- Carries a robot's identity: six lines of lettering 3 mm high, at most 20 characters each.
- Sits on the sloping underside of the nose, on a flat painted strip 330 long and 37 high. A bumper bar borders it above and a bend in the sheet below.
- The wall behind is the hull's watertight skin.
- Gets mud, hosing with detergent, and the odd scrape from the ground.
- One per robot, 10 a year.

Six lines of 3 mm with 1 mm between them take 23 mm, so the blank is 26 high. At 56 long it has room for 20 characters. On the strip it lies 9 below the bumper and nearly 2 above the bend, where it could not lie flat.

It is glued on. Screws or rivets would mean holes through a wall that has to keep water out, so the plate has none.

Bare aluminium, 1 mm thick, stands up to mild detergent and hardly stands off the wall. The corners are rounded by 2 and the laser-cut edges tumbled, so that neither a cloth nor a passing stone gets under them easily.

The six lines are engraved 0.2 deep, which leaves 0.8 of metal under them; print would not last under scrapes and detergent, and a bare blank would identify nothing. At a pitch of 2.5, 20 characters take 50 of the 56. The engraving is done after the tumbling, which would blunt it, and before the plate is glued on. The text differs from robot to robot, so the program draws the blank, and the engraver gets each robot's six lines with the order.

CAD program (build123d, mm):

```python
"""Type plate."""

import math
from build123d import *

PLATE = (56, 26, 1)  # the blank; each robot's own six lines are engraved in its top face, 3 high and 0.2 deep


def spots(points, z=0, down=False):
    """Places on the level z; a screw there stands head up, or head down."""
    return [Location((x, y, z), (180 * down, 0, 0)) for x, y in points]


def section(*corners):
    """Half section of a turned piece, from corners (diameter, z) or (diameter, z, chamfer)."""
    at, points = [Vector(c[0] / 2, c[1]) for c in corners], []
    for k, corner in enumerate(corners):
        sides = (at[k - 1], at[(k + 1) % len(at)])
        points += [at[k] + (side - at[k]).normalized() * corner[2] for side in sides] if len(corner) > 2 else [at[k]]
    with BuildSketch(Plane.XZ) as half:
        Polygon(*[(p.X, p.Y) for p in points], align=None)
    return half.sketch


def outline(corners, plane=Plane.XY):
    """A flat outline from corners (x, y) or (x, y, radius)."""
    with BuildSketch(plane) as flat:
        Polygon(*[c[:2] for c in corners], align=None)
        for corner in (c for c in corners if len(c) > 2):
            fillet(flat.vertices().sort_by_distance((*corner[:2], 0))[0], corner[2])
    return flat.sketch


class Bore(BasePartObject):
    """A hole below the place where it is put, from its half section."""

    def __init__(self, *corners):
        super().__init__(Solid.revolve(section((0, corners[0][1]), *corners, *([(0, corners[-1][1])] if corners[-1][0] else [])).face(), 360, Axis.Z), mode=Mode.SUBTRACT)


def point(d, z):
    return (d, z), (0, z - d / 2 * math.tan(math.radians(20)))


def drilled(d, depth, blind=False):
    Bore((d, 0), *(point(d, -depth) if blind else [(d, -depth)]))


def make_flat(corners, thickness, *holes):
    """A flat piece, with holes as (diameter, points)."""
    with BuildPart() as piece:
        extrude(outline(corners), thickness, dir=(0, 0, 1))
        for d, points in holes:
            with Locations(*spots(points, thickness)):
                drilled(d, thickness)
    return piece.part


def rounded(length, width, radius, x=0, y=0):
    return [(x + u * length / 2, y + v * width / 2, radius) for u, v in ((1, -1), (1, 1), (-1, 1), (-1, -1))]


result = make_flat(rounded(*PLATE[:2], 2), PLATE[2])
```
